A small cylinder works a clamping hook through this lever. All sizes run from its pivot axis.

- Pivot: a 7.95 mm hardened journal between two cheeks 16.3 mm apart, with two plain bushes, 10 mm outside and 4 mm long. The room's floor is 13 mm below the pivot.
- Hook: 6 mm thick, eye radius 6.5 mm, on a 6 mm pin 16 mm from the pivot.
- Cylinder: its clevis has a 10 mm gap and a 10 mm pin. The pin moves on a straight line 50 mm above the pivot, from 13.5 mm behind it to 16.5 mm ahead. The clevis is 20 mm square.

The cylinder pulls with 247 N, and the hook answers with about 1,100 N. While clamping, the lever leans from 13° rearward on 1 mm sheet to 3° forward on 5 mm. Side force on the cylinder's rod should stay under 40 N. Half a million cycles a year; 24 levers.

The clevis pin runs straight while the lever turns, so its distance from the pivot varies between 50 and 52.7 mm. It therefore needs a slot: 10.2 mm wide, with end centres at 49 and 53.5 mm.

A slot in line with the lever would stand 13° off square on 1 mm sheet and push the rod aside with 247 × tan 13° = 57 N. Skewed by 4°, it stands 9° off, and the side force falls to 39 N.

The body is 19 mm wide and 16 mm thick. Its lower end is a fork with a 6.3 mm gap for the hook; its upper end thins to a 9.4 mm tongue for the clevis. Bending is greatest at the hook pin: 247 × 34 = 8.4 N m, about 15 MPa in the two cheeks.

Strength is not the issue, then, but wear is. The lever is milled from 42CrMo4, whose slot can be induction-hardened while the rest stays tough. Both bores are reamed afterwards.

The part in build123d (millimetres):

```python
"""Lever."""

import math
from typing import NamedTuple
from build123d import *

MZ = (0, 0, -1)
DOWN = (Align.CENTER, Align.CENTER, Align.MAX)
LEAD = 0.4  # chamfer at the mouth of a hole
DRILL_POINT = 140
AXIS_Y = 85
PIVOT_Y = 35
LEVER_W, LEVER_T, LEVER_FORK_L, LEVER_TONGUE_T, LEVER_SHORT_ARM, LEVER_LEAD = 19, 16, 32, 9.4, 16, 1
LEVER_GAP_L, LEVER_SLOT_W, LEVER_SLOT_ENDS = 26, 10.2, (49, 53.5)
LEVER_SLOT_SKEW = 4  # the slot stands square to the piston rod on 3 mm sheet
BUSH_OD = 10
HOOK_GAP = 6.3
HOOK_PIN_D = 6
LEVER_ARM = AXIS_Y - PIVOT_Y
LEVER_SLOT_AT = sum(LEVER_SLOT_ENDS) / 2


class Holes(NamedTuple):
    """Equal holes, drilled the same way."""
    way: tuple
    at: list  # their mouths
    drill: float
    depth: float  # at the drill's full diameter
    through: bool = False
    finish: str = ""  # "tap" or "ream"
    size: float = 0
    size_depth: float = 0
    pitch: float = 0
    sink: float = 0  # counterbore
    sink_depth: float = 0
    lead: float = LEAD

    @property
    def point(self):
        return self.drill / 2 / math.tan(math.radians(DRILL_POINT / 2))

    @property
    def mouth(self):
        return self.sink or self.size or self.drill


def reamed(d, depth, way, at, through=False):
    return Holes(way, at, round(d - 0.2, 1), depth + (0 if through else 1), through, "ream", d, depth)


def cut_holes(table):
    """Cuts each set of holes in the piece that is being built."""
    for h in table.values():
        mouths = [Plane(spot, z_dir=-Vector(h.way)) for spot in h.at]
        with Locations(*mouths):
            for d, depth in ((h.drill, h.depth), (h.size, h.size_depth), (h.sink, h.sink_depth)):
                if d:
                    Cylinder(d / 2, depth, align=DOWN, mode=Mode.SUBTRACT)
            if h.lead:
                Cone(h.mouth / 2, h.mouth / 2 + h.lead, h.lead, align=DOWN, mode=Mode.SUBTRACT)
        if not h.through:
            with Locations(*[mouth.offset(-h.depth) for mouth in mouths]):
                Cone(0, h.drill / 2, h.point, align=DOWN, mode=Mode.SUBTRACT)


LEVER_HOLES = {
    "bushes": reamed(BUSH_OD, LEVER_T, MZ, [Vector(0, 0, LEVER_T / 2)], through=True),
    "hook pin": reamed(HOOK_PIN_D, LEVER_T, MZ, [Vector(0, LEVER_SHORT_ARM, LEVER_T / 2)], through=True),
}


def end_loops(part, axis):
    """The outer edges of a piece's two end faces."""
    faces = part.faces().filter_by(axis).sort_by(axis)
    return faces[0].outer_wire().edges() + faces[-1].outer_wire().edges()


def lever_outline():
    with BuildSketch() as shape:
        with Locations((0, LEVER_SLOT_ENDS[1] / 2)):
            SlotCenterToCenter(LEVER_SLOT_ENDS[1], LEVER_W, rotation=90)
    return shape.sketch


def lever_slot():
    with BuildSketch() as shape:
        with Locations((0, LEVER_SLOT_AT)):
            SlotCenterToCenter(LEVER_SLOT_ENDS[1] - LEVER_SLOT_ENDS[0], LEVER_SLOT_W, rotation=90 + LEVER_SLOT_SKEW)
    return shape.sketch


with BuildPart() as lever:
    extrude(lever_outline(), LEVER_T / 2, both=True)
    chamfer(end_loops(lever, Axis.Z), LEVER_LEAD)
    with Locations((0, LEVER_FORK_L, LEVER_TONGUE_T / 2), (0, LEVER_FORK_L, -LEVER_TONGUE_T / 2 - LEVER_T)):  # tongue for the clevis
        Box(LEVER_W, LEVER_ARM, LEVER_T, align=(Align.CENTER, Align.MIN, Align.MIN), mode=Mode.SUBTRACT)
    extrude(lever_slot(), LEVER_T, both=True, mode=Mode.SUBTRACT)
    with BuildSketch(Plane.YZ):  # fork for the hook
        SlotOverall(2 * LEVER_GAP_L, HOOK_GAP)
    extrude(amount=LEVER_W, both=True, mode=Mode.SUBTRACT)
    cut_holes(LEVER_HOLES)

result = lever.part
```
